- Two of these enclose a 9-pin D-sub plug and the end of its cable. The budget allows one set of tooling for both.
- Datum: the hood's plug end at x 0, the joint plane at z 0, y from the centre line.
- Plug: flange 30.8 × 12.5 × 0.8 mm with its front at x 1.3; solder cups reach x 9.5.
- Jack screws at y ±12.5: 2.2 mm shank, 2.85 mm thread at the tip. They must turn, slide back and stay captive.
- Cable ferrule: 5.5 mm waist, 2 mm long, between an 8 mm sleeve outside and an 8 mm collar, 1.5 mm long, inside. A 3.1 mm sheath continues inward.
- It must open again for work on the solder joints.
- A 50 N tug on the cable; the outside should look like metal.
- 20,000 a year.

With one mould for both halves, each must mate with itself turned over. So the closing screws lie at y ±4.4: one side has a round seat for a screw's head, the other a hexagon for a nut.

The half is moulded in ABS, parted on the joint plane, and nickel plated. It is 33 mm long, 31 mm wide at the ears and 7.5 mm high, with 1.5 mm walls and 3° of draft.

A groove at x 1.2–2.25 traps the plug's flange. Each ear is cored 3.2 mm wide, so a jack screw's thread can slide back, but the 2.3 mm hole behind stops it. The end wall's 5.6 mm hole closes round the ferrule's waist and takes the tug from its collar: about 26 mm², so 2 MPa.

The screw bosses stand 2.8 mm apart and pinch the 3.1 mm sheath as a second hold. A shallow recess outside takes a label.

CAD program (CadQuery, mm):

```python
"""Hood half."""

import math

import cadquery as cq

DRAFT = 1
PINCH_W = 2.8  # the hood's bosses grip the sheath
WAIST_D = 5.5
HOOD_L, HOOD_H, HOOD_WALL, EAR_W, EAR_L = 33, 7.5, 1.5, 31, 6.5  # sized to the standard DE-9 flange
HOOD_SIDE = [(EAR_L, 9.6), (24, 8), (27, 9.2), (HOOD_L, 8.4)]
HOOD_SCREW_X, HOOD_SCREW_Y, HOOD_SEAT, HOOD_DRAFT = 24, 4.4, 4, 3
FLANGE_X = 1.3
FLANGE_T = 0.8
FLANGE_H = 12.5
JACK_SPAN = 25
JACK_CORE_W = 3.2  # the jack screws' threads slide back into it


def mirrored(half):
    """Closed outline that is symmetric about its first axis."""
    corners = [*[(u, -v) for u, v in half], *half[::-1]]
    return [*corners, corners[0]]


def hood_blank():
    """The outside of a half hood: the plug's end at x = 0, the joint face at z = 0."""
    side = [(0, EAR_W / 2), (EAR_L, EAR_W / 2), *HOOD_SIDE]
    crooks = cq.selectors.BoxSelector((EAR_L - 0.1, -JACK_SPAN / 2, -1), (EAR_L + 0.1, JACK_SPAN / 2, 1))
    corners = cq.selectors.BoxSelector((1, -EAR_W, -1), (HOOD_L + 1, EAR_W, 1)) - crooks
    plan = cq.Sketch().polygon(mirrored(side)).vertices(corners).fillet(1.5).reset()
    return (
        cq.Workplane()
        .placeSketch(plan)
        .extrude(HOOD_H, taper=HOOD_DRAFT)
        .faces(">Z")
        .edges("not <X")
        .fillet(0.9)
    )


inner = [(EAR_L - HOOD_WALL, HOOD_SIDE[0][1] - HOOD_WALL), *[(min(x, HOOD_L - HOOD_WALL), y - HOOD_WALL) for x, y in HOOD_SIDE[1:]]]
boss_y = (PINCH_W + 10) / 2
room = (
    cq.Sketch()
    .polygon(mirrored(inner))
    .push([(HOOD_SCREW_X, -boss_y), (HOOD_SCREW_X, boss_y)])
    .slot(10 - 6, 6, angle=90, mode="s")
    .reset()
    .vertices(-cq.selectors.BoxSelector((0, -HOOD_SCREW_Y - 1, -1), (HOOD_L, HOOD_SCREW_Y + 1, 1)))
    .fillet(1)
    .reset()
)
hood = hood_blank().cut(
    cq.Workplane()
    .placeSketch(room)
    .extrude(HOOD_H - HOOD_WALL, taper=HOOD_DRAFT)
    .faces(">Z")
    .edges()
    .fillet(0.5)
)

# seats of the plug's shell, flange and back, DE-9
for x0, x1, w, h in ((-1, FLANGE_X, EAR_W + 2, 5), (FLANGE_X - 0.1, FLANGE_X + FLANGE_T + 0.15, EAR_W + 2, FLANGE_H / 2 + 0.1), (FLANGE_X + FLANGE_T, EAR_L - 0.9, 19.8, 5.6)):
    hood = hood.cut(cq.Workplane().moveTo((x0 + x1) / 2, 0).rect(x1 - x0, w).extrude(h, taper=0.6))

# the ears are cored out
hood = hood.cut(
    cq.Workplane(origin=((FLANGE_X + EAR_L - HOOD_WALL) / 2, 0, 0))
    .pushPoints([(0, -JACK_SPAN / 2), (0, JACK_SPAN / 2)])
    .rect(EAR_L - HOOD_WALL - FLANGE_X, JACK_CORE_W)
    .extrude(HOOD_H - HOOD_WALL, taper=DRAFT)
)
hood = hood.cut(
    cq.Workplane("YZ", origin=(EAR_L, 0, 0))
    .pushPoints([(-JACK_SPAN / 2, 0), (JACK_SPAN / 2, 0)])
    .circle(2.3 / 2)
    .extrude(-(HOOD_WALL + 1))
)
hood = hood.cut(
    cq.Workplane("YZ", origin=(HOOD_L, 0, 0))
    .circle(WAIST_D / 2 + 0.05)
    .extrude(-(HOOD_WALL + 1))
)

# label recess, screw head and nut
label = cq.Sketch().rect(7, 9).vertices().fillet(0.6).reset()
hood = hood.cut(cq.Workplane(origin=(11, 0, HOOD_H)).placeSketch(label).extrude(-0.4, taper=10))
hood = hood.cut(
    cq.Workplane(origin=(HOOD_SCREW_X, -HOOD_SCREW_Y, HOOD_H))
    .circle(4.5 / 2)
    .extrude(HOOD_SEAT - HOOD_H, taper=DRAFT)
)
hood = hood.cut(
    cq.Workplane(origin=(HOOD_SCREW_X, HOOD_SCREW_Y, HOOD_H))
    .polygon(6, 4.2 / math.cos(math.pi / 6))
    .extrude(HOOD_SEAT - HOOD_H, taper=DRAFT)
)
hood = hood.cut(
    cq.Workplane(origin=(HOOD_SCREW_X, 0, -1))
    .pushPoints([(0, -HOOD_SCREW_Y), (0, HOOD_SCREW_Y)])
    .circle(2.4 / 2)
    .extrude(HOOD_H + 2)
)

result = hood
```
